A drone's electronics sit on a flat deck under a hexagonal cover, and rain must not creep in between the two. When its four latches are shut, the cover's flat flange stands 3 mm above the deck. Measured from the centre, the flange begins about 200 mm out at the flats and 215 mm out at the cut-off corners, and reaches 240 mm at the flats. The nearest screw heads, 9.5 mm across, stand on the deck at each corner, 228 mm out and 35 mm to either side. The cover comes off often, and 50 seals are needed a year.

The seal has to fill a 3 mm gap under light latch force, again and again, so I use closed-cell foam, which takes up no water. It is 4.5 mm thick and is squeezed by a third.

The ring follows the flange's inner edge: 400 mm across the flats inside, 412 mm outside, with the corners cut off at 213 and 219 mm from the centre. That puts it under the cover's wall, where the flange is stiffest, and leaves about 4.5 mm to the screw heads, so the foam never has to seal round a screw. At the corners about 2 mm of the ring's width lies inside the flange's edge, and the other 4 mm seal. A width of 6 mm keeps the closing force low.

It is laser-cut from sheet in one piece. There is no joint to leak, and 50 a year need no cutting die. Contact adhesive holds it to the deck, so that it stays in place when the cover comes off.

The model, in CadQuery:

```python
"""Canopy gasket. A rain seal under the canopy's wall, inside the screws at the deck's corners. Drawn at its free thickness; the latches squeeze it by a third."""

from math import cos, radians, sin, tan
import cadquery as cq

ARM_ANGLES = range(0, 360, 60)
GASKET_T = 4.5
GASKET_W = 6
CANOPY_KNEE_R = 201
CANOPY_CORNER = 214


def sind(a):
    return sin(radians(a))


def cosd(a):
    return cos(radians(a))


def tand(a):
    return tan(radians(a))


def hexagon(flat, corner):
    """A hexagon with its flats at one distance from the centre, and its corners, the first of them on +X, cut off at another."""
    half = (flat / cosd(30) - corner) * tand(60)
    return [(corner * cosd(a) - s * half * sind(a), corner * sind(a) + s * half * cosd(a)) for a in ARM_ANGLES for s in (-1, 1)]


flat, corner = CANOPY_KNEE_R - 1, CANOPY_CORNER - 1
result = (
    cq.Workplane("XY")
    .polyline(hexagon(flat + GASKET_W, corner + GASKET_W)).close()
    .polyline(hexagon(flat, corner)).close()
    .extrude(GASKET_T)
)
```
